- Inner wall of a gear case that carries a crawler's drive down to one wheel. 480 a year, for left and right corners.
- Datum: input axis, on the gear-side face. The output axis is 135 away, on a line sloping 60° to the floor. The floor is 156 below the output; keep 100 clear.
- Input: 21 x 5 bearing flush with the datum face. Outside, a seal flange with a 26 spigot, 2.5 long, and four M3 on 19.5 radius.
- Idler pins, 8 mm, at 23.8, 55.8 and 87.8. Each carries 1.05 kN, 5.5 above the face.
- Output: bearing cap with a 38 spigot, 4 long, and four M3 on 24 radius.
- Gear cover: eight M3 at -20, 28, 107 and 155, 35 either side. Two 4 mm dowels, 30 off the line: at 8 on its left and at 93 on its right, seen on the gear-side face looking from input to output.
- Frame, outside: two M6 at 42 and 76, 4 mm dowels at 34 and 67, all 27 off the line, on one side of it for two diagonal corners and on the other side for the other two.
- Wet, gritty.

One plate should serve all four corners, so the frame's holes are repeated on both sides of the centre line. It is milled from 6061, 9 mm thick and 78 wide, and anodised.

The thickness comes from the input. A 5 mm bearing seat from one side and a 2.7 mm spigot recess from the other leave a 1.3 mm lip that stops the bearing. It also holds the idler pins: 1050 N at 5.5 mm, over about 8.5 mm of an 8 mm hole, gives roughly 120 MPa at the edge, which 6061 bears.

The input seat is a sliding fit, because that bearing arrives already tight on its shaft. The output's 38 mm hole goes right through and locates the cap. The pointed ends have edges that lie level with the floor, and the lowest stays 40 below the output axis, so 116 remains clear. The points are rounded to 30 mm.

The model, in OpenSCAD:

```openscad
// Drop plate. The input axis is x = y = 0 and the output lies along +x; the gear-side face, the brief's datum, is at z = 109, the outside face at z = 100.

$fn = 96;

PITCH = 0.5;  // M3
DROP = 135;
DROP_SLOPE = 60;
CASE_HALF = 39;
CASE_SHOULDER = 24;
CASE_NOSE_R = 30;
CASE_IN = 100;
CASE_SEAM = 109;
CASE_SCREWS = [for (t = [-20, 28, DROP - 28, DROP + 20], n = [-35, 35]) [t, n]];
CASE_DOWELS = [[8, 30], [DROP - 42, -30]];
CASE_MOUNT_N = 27;
CASE_MOUNT_T = [42, 76];
CASE_PIN_T = [34, 67];
DROP_MODULE = 1;
DROP_PINION = 15;
DROP_IDLER = 32;
SHIFT = 0.3;  // of the profile, outward on pinions of 15 teeth and inward on their wheels
DROP_IDLERS = [for (k = [0:2]) [DROP_MODULE * (DROP_PINION / 2 + SHIFT + (k + 0.5) * DROP_IDLER), 0]];
FLANGE_SCREW_R = 24;
FLANGE_SPIGOT = 38;
INPUT_SCREW_R = 19.5;
INPUT_SPIGOT = 26;
INPUT_BEARING_Y = 104;

corner_r = 4;
edge_chamfer = 1;
thick = CASE_SEAM - CASE_IN;
eps = 0.01;

function ring(r, count = 4, start = 45, about = [0, 0]) =
    [for (k = [0:count - 1]) about + r * [cos(start + 360 * k / count), sin(start + 360 * k / count)]];

// Places on the gear-side face, their z out of it.
module on_seam(points = [[0, 0]])
    for (p = points) translate([p[0], p[1], CASE_SEAM]) children();

// Places on the outside face, their z out of it.
module on_outside(points = [[0, 0]])
    for (p = points) translate([p[0], p[1], CASE_IN]) mirror([0, 0, 1]) children();

// A hole down from z = 0, its mouth chamfered by lead.
module bore(d, depth, lead = 0) {
    translate([0, 0, -depth]) cylinder(d = d, h = depth + eps);
    if (lead > 0)
        translate([0, 0, -lead]) cylinder(r1 = d / 2, r2 = d / 2 + lead + eps, h = lead + eps);
}

// Blind thread, with the tap drill's hole beyond it.
module tapped(d, depth) {
    bore(d, depth);
    bore(d - PITCH, depth + 2 * PITCH);
}

// A rounded corner of the case, chamfered at the outside face.
module case_corner(r) {
    cylinder(r1 = r - edge_chamfer, r2 = r, h = edge_chamfer);
    translate([0, 0, edge_chamfer]) cylinder(r = r, h = thick - edge_chamfer);
}

module case_plate() {
    tip = CASE_SHOULDER + CASE_HALF * tan(90 - DROP_SLOPE);
    nose = tip - CASE_NOSE_R / sin(DROP_SLOPE);
    shoulder = CASE_SHOULDER - corner_r * tan(DROP_SLOPE / 2);
    translate([0, 0, CASE_IN]) hull() {
        for (x = [-nose, DROP + nose])
            translate([x, 0, 0]) case_corner(CASE_NOSE_R, $fn = 192);
        for (x = [-shoulder, DROP + shoulder], s = [-1, 1])
            translate([x, s * (CASE_HALF - corner_r), 0]) case_corner(corner_r);
    }
}

module drop_plate() {
    difference() {
        case_plate();
        on_seam() {
            bore(21, CASE_SEAM - INPUT_BEARING_Y, lead = 0.3);  // H7: the pinion's bearings are tight on their shaft only
            bore(17.5, thick + eps);
        }
        on_outside() bore(INPUT_SPIGOT, 2.7, lead = 0.3);
        on_outside([[DROP, 0]]) bore(FLANGE_SPIGOT, thick + eps, lead = 0.3);
        on_seam(DROP_IDLERS) bore(8, thick + eps);
        on_seam(CASE_SCREWS) bore(3, thick + eps);
        on_seam(concat(CASE_DOWELS, [for (t = CASE_PIN_T, s = [-1, 1]) [t, s * CASE_MOUNT_N]])) bore(4, thick + eps);
        on_seam([for (t = CASE_MOUNT_T, s = [-1, 1]) [t, s * CASE_MOUNT_N]]) bore(6, thick + eps);
        on_outside(concat(ring(INPUT_SCREW_R), ring(FLANGE_SCREW_R, about = [DROP, 0]))) tapped(3, 5.5);
    }
}

drop_plate();
```
